The removable engine lid of a tractor's hood meets the fixed roof in a straight seam 200 mm long, and its front end needs something to rest on and screw to. The roof is level and the lid falls away rearward at 22.4°; two M6 screws come down through the lid, 60 mm to each side of the middle and 22 mm behind the seam, with no hand able to reach below them. The lid weighs about 6 kg, someone may lean on it with 200 N, rain gets in at the seam, and we build 100 tractors a year.

I make this as a shallow angle in 2 mm DC01, laser-cut and bent once by 22.4°, so each leg lies flat under its own sheet. The 25 mm leg is spot welded beneath the roof. Rain at the seam would rust bare DC01, so the two faces that meet there get weld-through primer first, and the ledge is painted with the hood. The 40 mm leg reaches under the lid and ends 18 mm behind the screws' axes.

Since nobody can hold a nut, the two holes are 8.7 mm, for pressed-in M6 clinch nuts. At 184 mm long the ledge stops 8 mm short of each end of the seam and stays clear of the corners.

If the 200 N acts at the free edge, the bend sees 200 × 40 = 8 N m over 184 mm of 2 mm sheet. That is 65 MPa, which mild sheet carries.

The model, in build123d:

```python
"""Front ledge, drawn in the hood's own frame: x forward, y left, z up, all tilted 5 degrees nose up.

The level roof therefore falls 5 degrees toward the front here. The middle of the seam lies at (180, 0, 743.5).
"""

import math
from build123d import *

X, Y, Z = Vector(1, 0, 0), Vector(0, 1, 0), Vector(0, 0, 1)
CUT = Mode.SUBTRACT


def seat(at, way=Z, x=None):
    """A place whose z axis stands out of a face, as a screw's head does."""
    way = Vector(way)
    return Plane(at, x_dir=x or (Y if abs(way.X) > 0.9 else Y.cross(way) if abs(way.Y) < 0.9 else X), z_dir=way).location


def grid(xs, ys, zs, way=Z):
    return [seat((x, y, z), way) for x in xs for y in ys for z in zs]


def pair(half, middle=0):
    return (middle + half, middle - half)


BEND_R = {1.5: 2, 2: 2.5, 3: 3.5, 4: 5, 5: 6.5, 6: 7.5, 10: 22.5}  # inside radius by sheet thickness
CLINCH = {4: (5.4, 7.9, 2), 6: (8.7, 11, 4)}  # hole, body, height
HALF_W = 428
RAKE = 5
SKIN_T = 1.5
FRAME_T = 2
SKIN_Y = HALF_W - SKIN_T
BROW = Vector(1169, 208, 657)
HIP = Vector(-515, SKIN_Y, 526)
CROWN = Vector(180, 100, BROW.Z + (BROW.X - 180) * math.tan(math.radians(RAKE)))  # the roof is level
SLOPE = seat((HIP.X, 0, HIP.Z), (CROWN - HIP).cross(Y), -Y)  # engine lid
SLOPE_L = math.hypot(CROWN.X - HIP.X, CROWN.Z - HIP.Z)
LID_SCREWS = {"rear": grid(pair(300), [22], [0]), "front": grid(pair(60), [SLOPE_L - 22], [0])}


def holes(d, places, depth=20, above=20):
    """Holes from above each place down to depth under it."""
    add([Solid.make_cylinder(d / 2, depth + above, Plane(at).offset(-depth)) for at in places], mode=CUT)


def trimmed(corners, origin, way):
    """What is left of a facet beyond a plane."""
    kept = []
    for p, q in zip(corners, corners[1:] + corners[:1]):
        a, b = (p - origin).dot(way), (q - origin).dot(way)
        kept += [p] * (a > -1e-6) + ([p + (q - p) * (a / (a - b))] if a * b < -1e-6 else [])
    return kept


def folded(base, flanges, t, out):
    """A sheet laid on the out side of a base facet and its flanges; each flange is bent along its first two corners."""
    base = [Vector(p) for p in base]
    normal = (base[1] - base[0]).cross(base[2] - base[1]).normalized()
    normal *= math.copysign(1, normal.dot(Vector(out)))
    solids, bends = [], []
    for flange in ([Vector(p) for p in corners] for corners in flanges):
        hinge, edge = flange[0], (flange[1] - flange[0]).normalized()
        a, b = [(v - edge * v.dot(edge)).normalized() for v in (hinge - sum(base, Vector()) / len(base), flange[2] - hinge)]
        angle, axis, away = a.get_angle(b), a.cross(b), b.dot(normal) < 0
        radius = BEND_R[t] + (0 if away else t)
        back = radius * math.tan(math.radians(angle / 2))
        base, flange = trimmed(base, hinge - a * back, -a), trimmed(flange, hinge + b * back, b)
        solids.append(Solid.extrude(Face(Wire.make_polygon(flange)), normal.rotate(Axis((0, 0, 0), axis), angle) * t))
        root = [(p - hinge).dot(edge) for p in flange if abs((p - hinge).dot(b) - back) < 1e-4]
        bends.append((hinge - a * back, a, edge, root, Axis(hinge - a * back + normal * (-radius if away else radius), axis), angle))
    for start, a, edge, root, axis, angle in bends:
        span = [(p - start).dot(edge) for p in base if abs((p - start).dot(a)) < 1e-4]
        p, q = start + edge * max(min(span), min(root)), start + edge * min(max(span), max(root))
        solids.append(Solid.revolve(Face(Wire.make_polygon([p, q, q + normal * t, p + normal * t])), angle, axis))
    add(Solid.extrude(Face(Wire.make_polygon(base)), normal * t))
    if solids:
        add(solids)


def on(base, places, lift=0):
    """Places on a piece that stands at base, lifted off their face."""
    return [base * at * Pos(0, 0, lift) for at in places]


corner = CROWN
half = 92
lid_way = HIP - CROWN
fixed_way = BROW - CROWN
screws = LID_SCREWS["front"]

p, q = Vector(corner.X, half, corner.Z), Vector(corner.X, -half, corner.Z)
a, b = [Vector(way.X, 0, way.Z).normalized() for way in (lid_way, fixed_way)]
with BuildPart() as ledge:
    folded([p, q, q + a * 40, p + a * 40], [[p, q, q + b * 25, p + b * 25]], FRAME_T, -Z)
    holes(CLINCH[6][0], on(SLOPE, screws), 4)

result = ledge.part
```
